The fixed core of a drone's outrunner motor carries the stator and both shaft bearings, and stands on an arm. Heights are from the arm's top face. Four M4 screws on a 30 mm circle come up 4 mm through that face, at 45° to the arm. The bearings are 15 mm outside and 5 wide, with lower faces at 0.5 and 18.8 mm. The stator has a 19.06 mm bore and is 14 mm high from 8.5 mm; its windings hang down to 5.6 mm. Three 3 mm leads leave downward, 17 mm from the axis on the arm's inner side, and cooling air must enter from below. A bell of 45.6 mm bore turns around it, from 6.5 mm upward. The shaft pulls up on the lower bearing with 48 N of thrust and 35 N of preload, and the stator reacts 1.0 N m. The yearly need is 4,000.

Both bearings and the stator must share one axis, which makes this a turned part; 7075 gives strong M4 threads in a thin flange. The flange is 39 mm across and 4.5 thick. That takes the full 4 mm of screw and stays 1.1 mm below the windings.

A tube of 19 mm rises from it, with a 21.5 mm step at 8.5 mm on which the stator sits; the 0.03 mm gap around the tube is for adhesive. Each bearing goes into a 14.99 mm seat from its own end, against a shoulder of 13 mm bore. The lower one pulls up on that shoulder: 83 N on 44 mm² is about 2 MPa.

After turning, four scallops of 9 mm radius are milled into the flange, which leaves four feet for the screws. Air enters through the scallops, and the inner one lets the leads out.

CAD program (OpenSCAD, mm):

```openscad
// Motor base.

$fn = 96;
eps = 0.01;

ARM_ANGLES = [45, 135, 225, 315];
MOTOR_PCD = 30;  // four M4, the mount of 42 mm outrunners
BEARING_D = 15;
BEARING_W = 5;
BEARING_Z = [0.5, 18.8];
BASE_D = 39;
BASE_T = 4.5;
SCALLOP_R = 9;
SCALLOP_AT = 21;
TUBE_D = 19;
TUBE_BORE = 13;
TUBE_STEP = 21.5;
TUBE_TOP = BEARING_Z[1] + BEARING_W;
STATOR_Z = 8.5;
BEARING_SEAT = BEARING_D - 0.01;  // M7

seat = BEARING_SEAT / 2;
bore = TUBE_BORE / 2;
tube = TUBE_D / 2;
lead = 0.3;
low = BEARING_Z[0] + BEARING_W;
high = BEARING_Z[1];

// Half the section of the base, as [radius, height].
module section() {
    polygon([
        [seat + lead, 0], [BASE_D / 2, 0], [BASE_D / 2, BASE_T - 1], [BASE_D / 2 - 1, BASE_T],
        [TUBE_STEP / 2, BASE_T], [TUBE_STEP / 2, STATOR_Z],
        [tube, STATOR_Z], [tube, TUBE_TOP - 0.5], [tube - 0.5, TUBE_TOP],
        [seat + lead, TUBE_TOP], [seat, TUBE_TOP - lead], [seat, high],
        [bore, high], [bore, low], [seat, low], [seat, lead]
    ]);
}

// A hole through the foot of the base.
module hole(r) {
    translate([0, 0, -eps])
        cylinder(r = r, h = BASE_T + 2 * eps);
}

difference() {
    rotate_extrude() section();

    // air and the leads pass between the feet
    for (a = [0 : 90 : 270])
        rotate([0, 0, a]) translate([SCALLOP_AT, 0, 0]) hole(SCALLOP_R);

    for (a = ARM_ANGLES)
        rotate([0, 0, a]) translate([MOTOR_PCD / 2, 0, 0]) hole(4 / 2);  // M4
}
```
